House a worm drive that turns a dredging auger under water, with up to 350 N m at the wheel. The datum is the wheel's centre. The wheel is 114 mm across and 34 wide; the worm, 44 mm across, stands upright 70 mm behind it. Two 47 mm taper bearing cups sit on the worm's axis, with their backs 54 mm above and below. A motor neck above and a cap below each meet the case 64 mm from the datum, with four M6 screws 48 mm square and a 47 mm pilot. Each side takes a cover with a 116 mm pilot and M6 screws on a 132 mm circle, at ±45° and ±122° from the front. The rear sits in a slot 68 mm wide. It holds oil, must drain, and must let crews change the wheel. Sixty a year are built.

One block keeps both axes true to each other, so I mill the case from S355. Sixty a year wouldn't repay a casting pattern, and steel holds the M6 threads well.

The case is 64 mm wide, which leaves 2 mm a side in the slot. A 116 mm bore runs through for the wheel and leaves a 6 mm wall; small lugs carry the cover screws beyond it.

The worm's bore, 47.01 mm, also runs right through. Both cups slide in it, and because the worm is only 44 mm across, it can be screwed out upward to free the wheel.

All four openings have a shallow counterbore for an O-ring round the pilot. A G1/4 drain opens in the bottom, 27 mm behind the wheel's axis. It leaves at least 20 cm³ round the worm's lower bearing, where water and grit settle too; that runs out only with the cap below taken off. Three ribs, 4 mm thick, stand on top.

CAD program (CadQuery, mm):

```python
"""Gear case. The wheel's axis is z. The worm's bore runs right through along y, and both cups slide in it."""

import math
import cadquery as cq

SIDES = (-1, 1)  # the two ways along an axis
RING_SLIDE = 0.01  # play of the taper bearings' cups in the worm's bore (H7)
PITCHES = {3: 0.5, 5: 0.8, 6: 1, 8: 1.25, 10: 1.5, 12: 1.75, 16: 2}
SQUEEZED = 0.8  # what is left of the thickness of a gasket or O-ring
LAND = 4
MODULE = 4
WHEEL_TEETH = 26
WORM_D = 36
WHEEL_D = WHEEL_TEETH * MODULE
CENTRES = (WORM_D + WHEEL_D) / 2
CASE_W, CASE_R, CASE_BORE, CASE_LUG_R, CASE_PLUG_X = 64, 64, 116, 7, -27
CASE_RIBS, CASE_RIB_T, CASE_RIB_H, CASE_RIB_X = (-14, 0, 14), 4, 14, (-32, -24, 14)  # on top; at these x they start, are highest and end
GEAR_COVER_PCD = 132
GEAR_COVER_ANGLES = (-122, -45, 45, 122)
NECK_SCREWS = 48
NECK_THREAD = 14
B30204_OUTSIDE = 47
CORD, CORD_ROOM = 2, 5.4  # an O-ring round the foot of a pilot lies in a counterbore that is so much wider
G14_THREAD = 13.16  # ISO 228 threads


def polar(r, angle):
    return r * math.cos(math.radians(angle)), r * math.sin(math.radians(angle))


def tap_drill(d):
    return {8: 6.8, 12: 10.2}.get(d, d - PITCHES[d])


def tapped(places, d, depth):
    """Blind metric threads, down from the points of a workplane, drilled two pitches deeper."""
    core, deep = tap_drill(d), depth + 2 * PITCHES[d]
    hole = (
        cq.Workplane("XZ")
        .polyline([(0, 0), (d / 2, 0), (d / 2, -depth), (core / 2, -depth), (core / 2, -deep), (0, -deep - 0.3 * core)])
        .close()
        .revolve(360, (0, 0, 0), (0, 1, 0))
        .val()
    )
    return places.eachpoint(lambda place: hole.moved(place), True)


def cord_room(face, pilot):
    """The counterbore for an O-ring round a pilot, down from a workplane."""
    return face.circle((pilot + CORD_ROOM) / 2).extrude(-SQUEEZED * CORD)


GEAR_COVER_HOLES = [polar(GEAR_COVER_PCD / 2, a) for a in GEAR_COVER_ANGLES]


def case_body():
    """The gearbox's round outline with a lug at each cover screw, blended for a 16 mm cutter."""
    rear, front = -CENTRES - CASE_W / 2, CASE_RIB_X[-1] + LAND
    # the 45 degree slope down from the front corner meets the round here
    meet = polar(CASE_R, 45 + math.degrees(math.acos((front + CASE_R) / (math.sqrt(2) * CASE_R))))
    return (
        cq.Workplane("XY")
        .moveTo(0, -CASE_R)
        .threePointArc((CASE_R, 0), meet)
        .lineTo(front, CASE_R)
        .lineTo(rear, CASE_R)
        .lineTo(rear, -CASE_R)
        .close()
        .extrude(CASE_W / 2, both=True)
        .edges(cq.selectors.NearestToPointSelector((front, CASE_R, 0)))
        .fillet(6)
        .pushPoints(GEAR_COVER_HOLES)
        .circle(CASE_LUG_R)
        .extrude(CASE_W / 2, both=True)
        .edges("|Z")
        .filter(
            lambda e: abs(math.hypot(e.Center().x, e.Center().y) - CASE_R) < 0.01
            and abs(e.Center().x) > 1
            and abs(e.Center().y) > 1
        )
        .fillet(9)
    )


def case_rib():
    start, crest, end = CASE_RIB_X
    top = CASE_R + CASE_RIB_H
    return (
        cq.Workplane("XY")
        .polyline([(-CENTRES, 0), (-CENTRES, CASE_R), (start, CASE_R), (crest, top), (end, CASE_R), (end, 0)])
        .close()
        .extrude(CASE_RIB_T / 2, both=True)
        .edges(cq.selectors.NearestToPointSelector((start, CASE_R, 0)))
        .fillet(9)
        .edges(cq.selectors.NearestToPointSelector((crest, top, 0)))
        .fillet(4)
    )


case = case_body()
for z in CASE_RIBS:
    case = case.union(case_rib().translate((0, 0, z)))

case = case.cut(cq.Workplane("XY").circle(CASE_BORE / 2).extrude(CASE_W, both=True))
case = case.cut(
    cq.Workplane("XZ", origin=(-CENTRES, 0, 0))
    .circle((B30204_OUTSIDE + RING_SLIDE) / 2)
    .extrude(2 * CASE_R, both=True)
)

for s in SIDES:
    cover = cq.Plane(origin=(0, 0, s * CASE_W / 2), xDir=(1, 0, 0), normal=(0, 0, s))
    neck = cq.Plane(origin=(-CENTRES, s * CASE_R, 0), xDir=(1, 0, 0), normal=(0, s, 0))
    case = (
        case.cut(cord_room(cq.Workplane(cover), CASE_BORE))
        .cut(cord_room(cq.Workplane(neck), B30204_OUTSIDE))
        .cut(tapped(cq.Workplane(neck).rarray(NECK_SCREWS, NECK_SCREWS, 2, 2), 6, NECK_THREAD))
        .cut(tapped(cq.Workplane(cover).pushPoints(GEAR_COVER_HOLES), 6, 12))
    )

# drain plug
case = case.cut(
    cq.Workplane("XZ", origin=(CASE_PLUG_X, -CASE_R, 0)).circle(G14_THREAD / 2).extrude(-CASE_R / 2)
)

result = case
```
